We need the plate that fixes a pickup's front coilover to the frame tower. Datum is the tower's flat underside. It has three holes for M10 studs on a 108 mm circle and a 65 mm centre opening, with 35 mm free above the datum.

The damper rod hangs in a rubber bonded round your plate's centre, on an 18 mm sleeve. The rod's joint rises 38.5 mm above the face it is bonded to. When a wheel drops, the rod pulls down with 10 kN and only the studs hold it.

The spring's upper seat pushes up with 15 kN through a ring 83 mm in mean diameter. Its rim, 140.2 mm across with its top edge 9 mm below the datum, must be centred by your part. Width is limited to 165 mm. Road salt. 12,000 a year, on presses up to 125 tonnes.

Without a dished centre, the rod's joint would stand 38.5 mm above the tower face and foul the 35 mm limit. An 11 mm deep well brings it to 27.5 mm.

The shell is S355 sheet, blanked, drawn, pierced after drawing so that the holes stay true, then painted. The well narrows from 76 mm to a 44 mm floor with a 30 mm hole for sleeve and rubber. Its wide top ends close to the stud heads, which shortens the span that the 10 kN bends. The sheet is 3.5 mm for the same reason; I estimate about 330 MPa at the heads against a yield of 355, so this is the place to test.

Spring load passes straight through the flat between well and studs into the tower. A turned-down rim, 148 mm outside and 141 mm inside, centres the spring seat and stiffens the edge. Stud holes are 10.5 mm, for knurled studs pressed in.

The part in OpenSCAD (millimetres):

```openscad
/* Mount shell. Its origin is the underside of the plate. */

$fn = 96;

shell_d = 148;
shell_t = 3.5;
shell_h = 23;
shell_corner = 5;
// steep, and reaching close to the studs, to carry the rod's pull
well_d = 76;
well_floor_d = 44;
well_h = 11;
shell_hole = 30;
studs = 3;
stud_circle = 108;
stud_hole = 10.5;
eps = 0.01;

function xy(c) = [c[0], c[1]];
function unit(v) = v / norm(v);

// Points of an arc of radius r that rounds corner p between its neighbours a and b.
function fillet(a, p, b, r) =
    let (
        u = unit(a - p),
        v = unit(b - p),
        angle = acos(u * v),
        centre = p + unit(u + v) * r / sin(angle / 2),
        from = p + u * r / tan(angle / 2) - centre,
        start = atan2(from[1], from[0]),
        sweep = sign(cross(v, u)) * (180 - angle),
        steps = ceil($fn * abs(sweep) / 360)
    )
    [for (i = [0 : steps])
        let (w = start + sweep * i / steps)
        centre + r * [cos(w), sin(w)]];

// A half section to revolve about z, through corners [r, z] or [r, z, fillet radius].
function section(corners) =
    let (n = len(corners))
    [for (i = [0 : n - 1])
        let (c = corners[i])
        each len(c) == 3
            ? fillet(xy(corners[(i + n - 1) % n]), xy(c), xy(corners[(i + 1) % n]), c[2])
            : [c]];

// Corners of the mount shell's underside (t = 0) or top (t = shell_t), from the rim to the centre.
function shell_skin(t) =
    let (
        run = (well_d - well_floor_d) / 2,
        r = shell_d / 2 - shell_t + t,
        shift = t * (norm([run, well_h]) - run) / well_h
    )
    [
        [r, shell_t - shell_h],
        [r, t, shell_corner + t],
        [well_d / 2 - shift, t, shell_corner + t],
        [well_floor_d / 2 - shift, t - well_h, shell_corner + shell_t - t],
        [0, t - well_h]
    ];

function reverse(list) = [for (i = [len(list) - 1 : -1 : 0]) list[i]];

shell_section = section(concat(shell_skin(shell_t), reverse(shell_skin(0))));

module hole(d) {
    translate([0, 0, -well_h - eps])
        cylinder(d = d, h = well_h + shell_t + 2 * eps);
}

module shell() {
    difference() {
        rotate_extrude($fn = 180)
            polygon(shell_section);
        hole(shell_hole);
        for (i = [0 : studs - 1])
            rotate([0, 0, i * 360 / studs])
                translate([stud_circle / 2, 0, 0])
                    hole(stud_hole);
    }
}

shell();
```
